- Drives a slide in an indexing unit. Each station has two lock cylinders and two feed cylinders, and one part should suit all: 400 a year.
- Datum: the cylinder's floor on the slide's side. Bore 25 mm; the cap's stop lies 24.6 mm from the floor; stroke 18 mm.
- The rod passes a 10.2 mm hole with a 10 x 1.5 O-ring. The slide's end, with an M5 thread 8.5 mm deep, is 22.4 mm beyond the floor when the piston touches it.
- Lock only: a spring 7.8 mm across presses toward the slide. It is seated 3 mm behind the cap's stop and may not be squeezed below 30 mm.
- Lock only: a ring magnet 24 x 18 x 2 on the slide's side works an outside switch.
- Air at 6 bar: 295 N push, 247 N pull, at every step.

Stroke and stop leave 24.6 - 18 = 6.6 mm for the piston's head. The magnet takes 2.2 mm of that on a 17.9 mm hub, and a 2.4 mm groove for a 1.8 mm O-ring follows.

The spring does not fit beside the head, so it goes inside the stem. With the piston on the cap it needs 30 mm, of which the cap gives 3, so the bore is 27 mm deep. At 8.2 mm it leaves 0.9 mm of wall in a 10 mm stem and a floor 2 mm thick. The wall's 26 mm² carries 295 N at 11 MPa.

Head, stem and M5 stud are one turned piece of 7075-T6, concentric from one chucking. The air's pull puts 247 / 11.3 = 22 MPa on the stud's 3.8 mm neck, besides the tightening. Hard anodising protects the stem where it slides in its seal.

Two small holes in the crown take a pin spanner. The feed pistons simply leave the spring bore and the magnet's hub empty; one part number is worth that.

The model, in CadQuery:

```python
"""Index piston. One piece with its stem, which a pin spanner screws into the slide. The lock's piston has the spring in its stem and the magnet on its hub."""

import math
import cadquery as cq

DRILL_POINT = 140
SLIDE_END = 23
AIR_BORE = 25
AIR_FROM = 45.4
AIR_PISTON_T = 6.6
AIR_GROOVE_W = 2.4
AIR_GROOVE_DEEP = 1.5
AIR_GROOVE_Z = 3.2
STEM_D = 10
STEM_L = AIR_FROM - SLIDE_END
STEM_BORE = 8.2
STEM_DEEP = 27
STEM_STUD = 7
STEM_RELIEF = 1.5
PISTON_PINS = 14  # across the holes for the pin spanner
RING_MAGNET_BORE = 18
RING_MAGNET_T = 2
RING_MAGNET_Z = 0.2
SIDES = (-1, 1)


def tan(degrees):
    return math.tan(math.radians(degrees))


def turned(*corners):
    """A profile of (diameter, z) about the z axis."""
    return cq.Workplane("XZ").polyline([(d / 2, z) for d, z in corners]).close().revolve(360, (0, 0), (0, 1))


def drill(point, d, depth):
    """A blind hole that ends in the drill's point."""
    tip = -depth - d / 2 / tan(DRILL_POINT / 2)
    return turned((0, tip), (d, -depth), (d, 0), (0, 0)).translate(point)


d, groove, hub, step, stud = AIR_BORE - 0.2, AIR_BORE - 2 * AIR_GROOVE_DEEP, RING_MAGNET_BORE - 0.1, RING_MAGNET_Z + RING_MAGNET_T, -STEM_L - STEM_STUD
part = turned((0, stud), (3.8, stud), (5, stud + 0.6), (5, -STEM_L - STEM_RELIEF), (3.8, -STEM_L - STEM_RELIEF), (3.8, -STEM_L), (STEM_D - 1.2, -STEM_L), (STEM_D, 1.4 - STEM_L), (STEM_D, 0),
              (hub, 0), (hub, step), (d, step), (d, AIR_GROOVE_Z), (groove, AIR_GROOVE_Z), (groove, AIR_GROOVE_Z + AIR_GROOVE_W), (d, AIR_GROOVE_Z + AIR_GROOVE_W),
              (d, AIR_PISTON_T - 0.4), (d - 0.8, AIR_PISTON_T), (0, AIR_PISTON_T))
part = part.faces(">Z").workplane(origin=(0, 0, AIR_PISTON_T)).hole(STEM_BORE, STEM_DEEP)
for s in SIDES:
    part = part.cut(drill((s * PISTON_PINS / 2, 0, AIR_PISTON_T), 2.5, 3))

result = part
```
